This is the sealed body of a pan-tilt camera head, which turns on a hub and holds both axes' drives. From the crossing of the axes (x across, y aft, z up): the hub's 65 mm spigot enters from a flange at z −92, with M4 screws at (±33.3, ±19.3). Tilt-bearing caps with 44 mm spigots seat at x ±64, four M3 each on 53 mm, above a 4 mm stop pin at z −35. Two NEMA 17 motors at x ±33, z −36.5, and two worm carriers, worms at x 30, z −71 and x 1, z −30, mount with M3 screws on the plane y −26 and need 0.4 mm of adjustment. Three circuit-board pillars at x ±45, z 19 and x −45, z −71 and the slip ring's driver at x 0, z −58.5 stand on that plane too, each on one M3 screw. Worms start 5.8 mm out of mesh. Both worm wheels are 51 mm across, and the tilt wheel's set screw is driven from the front. Front and rear must open. Pushes reach 8 N·m; dust and drips; 60 a year.

Two shafts and two worm meshes depend on this body, so their seats should share one piece of metal. I mill it from a solid 6061 block, 128 x 82 x 127 mm.

Pockets from front and rear leave a 4 mm web at y −26 to −30. It carries motors and carriers and can be reached from both sides. The M3 holes for these are 3.8 mm, which gives 0.4 mm each way to set mesh and belts. A 7 mm hole beside each worm's opening lets the worm start out of mesh. The pan wheel's rim clears the web by 0.5 mm. The tilt wheel's rim faces a 68 x 28 mm window, 2.4 mm from its nearest edge, which lets a key reach that wheel's set screw from the front.

The walls are 9 mm, enough for M3 lid threads in their ends with 3 mm of metal on either side and for the spigots' O-rings. A 60 x 42 mm recess in each side, 3 mm deep, leaves 6 mm there, clear of the threads and seats. The 9.5 mm inner corners let a stout cutter reach the bottom of the 67 mm rear pocket. Both 44 mm seats are bored in line from one side, so that the tilt shaft doesn't bind.

The part in CadQuery (millimetres):

```python
"""Head housing. Milled from both ends, which leaves the web that carries the two drives."""

import math
import cadquery as cq

PITCH = {3: 0.5, 4: 0.7, 5: 0.8, 6: 1.0, 8: 1.25}
TAP_DRILL = {3: 2.5, 4: 3.3, 5: 4.2, 6: 5.0, 8: 6.8}
CLEAR = {3: 3.4, 4: 4.5, 5: 5.5, 6: 6.6}  # ISO 273 medium
LEAD_IN = 0.5
BEARINGS = {"6003": (17, 35, 10), "7006": (30, 55, 13), "6805": (25, 37, 7), "625": (5, 16, 5)}  # ISO 15: bore, outside, width
PAN_SEAL = (65, 80, 8)
HEAD_W, HEAD_D, HEAD_H, HEAD_TOP, HEAD_R = 128, 82, 127, 35, 5
HEAD_MID, HEAD_BOTTOM = HEAD_TOP - HEAD_H / 2, HEAD_TOP - HEAD_H
HEAD_WALL, HEAD_INNER_R, WEB_Y, WEB_T = 9, 9.5, -26, 4
RECESS, RECESS_Z, RECESS_DEEP = (60, 42), -63, 3
LID_SCREWS = [(s * x, z) for s in (-1, 1) for x, z in ((25, 59), (25, -59), (59.5, 30.5), (59.5, -45.5))]
PAN_BEARINGS = (-110, -95)
PAN_HUB_CIRCLE = 77
MODULE = 1
WHEEL_TEETH = 48
WHEEL_FACE = 8
WHEEL_HUB = (37, 7)
WORM_D = 12
WORM_CENTRES = (MODULE * WHEEL_TEETH + WORM_D) / 2
PAN_WHEEL_Z = PAN_BEARINGS[1] + BEARINGS["7006"][2] + WHEEL_HUB[1] + WHEEL_FACE / 2
SPINDLE_TOP = PAN_WHEEL_Z + WHEEL_FACE / 2 + 8
TILT_WHEEL_X = 1
WORM_BLOCK_BOLT = (-10.5, 6.5)
WORM_HOLE = 13
WORM_BACK_OFF = 5.8
WEB_HOLE = 3.8  # leaves room to set the mesh and the belts' tension
STEPPER_BOLT = 15.5
STEPPER_PILOT = 22
STEPPER_AT = (33, -36.5)
PILLARS = ((-45, 19), (45, 19), (-45, -71))
RING_DRIVER_Z = SPINDLE_TOP + 3.5
TILT_CAP_D = 44
TILT_CAP_CIRCLE = 53
STOP_R = 35
PIN_HOLE = 3.98


def polar(r, angle):
    return r * math.cos(math.radians(angle)), r * math.sin(math.radians(angle))


def corners(x, y):
    return [(-x, -y), (x, -y), (x, y), (-x, y)]


def rounded(w, h, r):
    return cq.Sketch().rect(w, h).vertices().fillet(r)


def hole(body, plane, points, d, depth):
    return body.copyWorkplane(plane).pushPoints(points).circle(d / 2).cutBlind(depth)


def blind_thread(body, plane, points, size, depth):
    body = hole(body, plane, points, size, depth)
    return hole(body, plane, points, TAP_DRILL[size], depth + 3 * PITCH[size])


PAN_HUB_TOP = PAN_BEARINGS[1] + BEARINGS["7006"][2]
PAN_HUB_BOLTS = corners(*polar(PAN_HUB_CIRCLE / 2, 30))
WORM_DRIVES = [
    cq.Location((WORM_CENTRES, 0, PAN_WHEEL_Z), (0, 1, 0), 180),
    cq.Location((TILT_WHEEL_X, 0, -WORM_CENTRES), (0, 1, 0), -90),
]
STEPPERS = [(s * STEPPER_AT[0], STEPPER_AT[1]) for s in (1, -1)]
BLOCK_BOLTS = [(WORM_BLOCK_BOLT[0], 0, s * WORM_BLOCK_BOLT[1]) for s in (-1, 1)]


def through(place, point):
    """The x and z at which a drive's point meets the web."""
    x, _, z = (place * cq.Location(point)).toTuple()[0]
    return x, z


front, room = -HEAD_D / 2, (HEAD_W - 2 * HEAD_WALL, HEAD_H - 2 * HEAD_WALL)

housing = (
    cq.Workplane("XZ", origin=(0, -front, HEAD_MID))
    .placeSketch(rounded(HEAD_W, HEAD_H, HEAD_R))
    .extrude(HEAD_D)
)
back_room = (
    cq.Workplane("XZ", origin=(0, -front, HEAD_MID))
    .placeSketch(rounded(*room, HEAD_INNER_R))
    .extrude(-front - WEB_Y)
)
front_room = (
    cq.Workplane("XZ", origin=(0, WEB_Y - WEB_T, HEAD_MID))
    .placeSketch(rounded(*room, HEAD_INNER_R))
    .extrude(HEAD_D)
)
window = (
    cq.Workplane("XZ", origin=(0, WEB_Y, 4))
    .placeSketch(rounded(68, 28, HEAD_INNER_R))
    .extrude(WEB_T)
)
housing = housing.cut(back_room).cut(front_room).cut(window)

web = cq.Workplane("XZ", origin=(0, WEB_Y, 0))
stepper_bolts = [(x + u, z + v) for x, z in STEPPERS for u, v in corners(STEPPER_BOLT, STEPPER_BOLT)]
housing = hole(housing, web, STEPPERS, STEPPER_PILOT + 1, WEB_T)
housing = hole(housing, web, stepper_bolts, WEB_HOLE, WEB_T)
housing = hole(housing, web, [through(drive, (0, 0, 0)) for drive in WORM_DRIVES], WORM_HOLE, WEB_T)
housing = hole(housing, web, [through(drive, (-WORM_BACK_OFF, 0, 0)) for drive in WORM_DRIVES], 7, WEB_T)
housing = hole(housing, web, [through(drive, p) for drive in WORM_DRIVES for p in BLOCK_BOLTS], WEB_HOLE, WEB_T)
housing = hole(housing, web, [*PILLARS, (0, RING_DRIVER_Z - 3)], CLEAR[3], WEB_T)

bottom = cq.Workplane("XY", origin=(0, 0, HEAD_BOTTOM))
housing = hole(housing, bottom, [(0, 0)], PAN_SEAL[0], PAN_HUB_TOP + 0.5 - HEAD_BOTTOM)
housing = housing.faces("<Z").edges("%CIRCLE").chamfer(LEAD_IN)
housing = hole(housing, bottom, PAN_HUB_BOLTS, 4, HEAD_WALL)

for s in (-1, 1):
    # both workplanes face into the housing, with z up
    side = cq.Workplane(cq.Plane(origin=(s * HEAD_W / 2, 0, 0), xDir=(0, -s, 0), normal=(-s, 0, 0)))
    end = cq.Workplane(cq.Plane(origin=(0, s * front, HEAD_MID), xDir=(-s, 0, 0), normal=(0, s, 0)))

    housing = hole(housing, side, [(0, 0)], TILT_CAP_D, HEAD_WALL + 1.5)
    housing = housing.faces(">X" if s > 0 else "<X").edges("%CIRCLE").chamfer(LEAD_IN)
    recess = (
        cq.Workplane("YZ", origin=(s * HEAD_W / 2, 0, RECESS_Z))
        .placeSketch(rounded(*RECESS, 6.5))
        .extrude(-s * RECESS_DEEP)
    )
    housing = housing.cut(recess)
    housing = blind_thread(housing, side, corners(*polar(TILT_CAP_CIRCLE / 2, 45)), 3, 6)
    housing = hole(housing, side, [(0, -STOP_R)], PIN_HOLE, HEAD_WALL)
    housing = blind_thread(housing, end, LID_SCREWS, 3, 8)

result = housing
```
